Behind the right side panel of a delivery robot, one piece must tie the bulkhead to the rear frame and carry the panel. Measure aft from the bulkhead's rear face, outward from the robot's centreline and up from the ground. The bulkhead has rivet holes 251 mm out, and the rear frame, whose front face is 579 mm aft, has them 214 mm out, all at heights 325 and 497. The panel's six M5 bosses end 268 mm out, at 38, 268 and 493 mm aft and heights 315 and 507. The panel can grow 1.3 mm more than the frame lengthwise, and its rear corner has a 77 mm inside radius, centred 200 mm out and 513 mm aft. The cargo liner's walls reach 263 mm out at the top and slope in to 262 mm at height 507. Its rim reaches 273 mm out at height 527 and lies over this piece, with a light strip just outside it. A flagpole's foot needs two M5 holes 34 mm apart, 93 mm aft at height 480, with a 10 mm cable hole between; wind there gives about 2 N m. One per robot, 100 a year.

Only 5 mm lie between liner and bosses, so this is a sheet job: 5052, 2 mm thick, laser-cut and bent. It stands 266 to 268 mm out and leaves the liner 3 mm. The panel screws take more than that: a 2.75 mm button head on a 1 mm washer reaches in to 262.25 mm, and the upper ones clear the liner by only 0.2 mm, thanks to its slope. That is too little: warmed by 40 K, the plastic liner grows about 0.6 mm a side more than the frame, and rubs on them. The upper screws must change to low heads, 1.5 mm high, which leave 1.3 mm cold and 0.7 mm warm. A liner formed wide would use that up, so its drawing must allow no extra width at that height.

A flange at the front lies on the bulkhead. At the rear a square corner would stand 95 mm from the centre of the panel's 77 mm radius, and so poke through it. Two bends of 45 degrees cut across instead, and the last flange lands flat on the rear frame.

The panel screws pass through 9 x 6 mm slots that run lengthwise. An M5 screw can move 2 mm each way in them, enough for the 1.3 mm of growth. Two windows of 160 x 152 mm save weight and leave 40 mm strips above and below, where the panel screws sit. The flagpole's holes are in the solid part ahead of the windows. Rivet holes are drilled after bending, in a jig, so that bend errors don't shift them.

CAD program (CadQuery, mm):

```python
"""Right frame. +y points aft, and the bulkhead's rear face lies at y = -163. x = 0 is the robot's centreline, with this side at -x, and z = 0 is the ground."""

import math
import cadquery as cq

HALF = 280
TAIL_Y = 430
WALL = 3
BAND_Z = 527
PANEL_BOSS_L = 10
PANEL_POCKET = 1
PANEL_STANDOFF, PANEL_SLOT = PANEL_BOSS_L - PANEL_POCKET, (9, 6)  # the slots let a panel grow 1.3 mm more than the frame
MAST_Y = -70
FLAG_BASE_Z = 480
THIN, BEND_R = 2, 2
RIVET_HOLE = 5  # drilled after bending, from the faces that the frame's jig holds
BULKHEAD_Y = -163
FRAME_X, FRAME_Y, FRAME_Z, FRAME_CHAMFER = HALF - WALL - PANEL_STANDOFF, TAIL_Y - WALL - PANEL_STANDOFF, 295, 34
CLEAR = {3: 3.4, 4: 4.5, 5: 5.5, 6: 6.6, 8: 9, 12: 12.5}
FLAG_LEAD_D = 10


def tan(degrees):
    return math.tan(math.radians(degrees))


RIVET_ZS = (FRAME_Z + 30, BAND_Z - 30)
FRAME_RIVETS = [(17 - FRAME_X, z) for z in RIVET_ZS]
CORNER_RIVETS = [(-214, z) for z in RIVET_ZS]
PANEL_ZS = (FRAME_Z + 20, BAND_Z - 20)
SIDE_SCREWS = [(y, z) for y in (-125, 105, 330) for z in PANEL_ZS]
FLAG_SCREWS = [(MAST_Y + s * 17, FLAG_BASE_Z) for s in (-1, 1)]

bend, mid, height = THIN + BEND_R, (FRAME_Z + BAND_Z) / 2, BAND_Z - FRAME_Z
knee = bend * tan(22.5)
inset = THIN * tan(22.5)
rear = FRAME_Y - THIN
front_end = bend + 24 - FRAME_X
rear_end = FRAME_CHAMFER + knee + 27 - FRAME_X

# The sheet's corners, before they are rounded into bends
outer = [
    (-FRAME_X, BULKHEAD_Y),
    (-FRAME_X, rear - FRAME_CHAMFER),
    (FRAME_CHAMFER - FRAME_X, rear),
]
inner = [
    (THIN - FRAME_X, BULKHEAD_Y + THIN),
    (THIN - FRAME_X, rear - FRAME_CHAMFER - inset),
    (FRAME_CHAMFER - FRAME_X + inset, rear - THIN),
]
profile = [
    (front_end, BULKHEAD_Y),
    *outer,
    (rear_end, rear),
    (rear_end, rear - THIN),
    *inner[::-1],
    (front_end, BULKHEAD_Y + THIN),
]
part = cq.Workplane("XY", origin=(0, 0, FRAME_Z)).polyline(profile).close().extrude(height)
for corners, radius in ((inner, BEND_R), (outer, bend)):
    edges = [part.edges(cq.selectors.NearestToPointSelector((x, y, mid))).val() for x, y in corners]
    part = part.newObject(edges).fillet(radius)

# Windows
windows = (
    cq.Workplane("YZ", origin=(-FRAME_X, 0, mid))
    .pushPoints([(65, 0), (255, 0)])
    .rect(160, height - 80)
    .extrude(THIN)
    .edges("|X")
    .fillet(25)
)
part = part.cut(windows)

# Rivet holes in the flanges
for places, y in ((FRAME_RIVETS, BULKHEAD_Y), (CORNER_RIVETS, FRAME_Y - 2 * THIN)):
    part = (
        part.copyWorkplane(cq.Workplane("XZ", origin=(0, y, 0)))
        .pushPoints(places)
        .circle(RIVET_HOLE / 2)
        .cutBlind(-THIN)
    )

# Slots for the screws that hold a panel, then the flag's screws and lead
side_plane = cq.Workplane("YZ", origin=(-FRAME_X, 0, 0))
part = part.copyWorkplane(side_plane).pushPoints(SIDE_SCREWS).slot2D(*PANEL_SLOT).cutBlind(THIN)
part = part.copyWorkplane(side_plane).pushPoints(FLAG_SCREWS).circle(CLEAR[5] / 2).cutBlind(THIN)
part = part.copyWorkplane(side_plane).pushPoints([(MAST_Y, FLAG_BASE_Z)]).circle(FLAG_LEAD_D / 2).cutBlind(THIN)

result = part
```
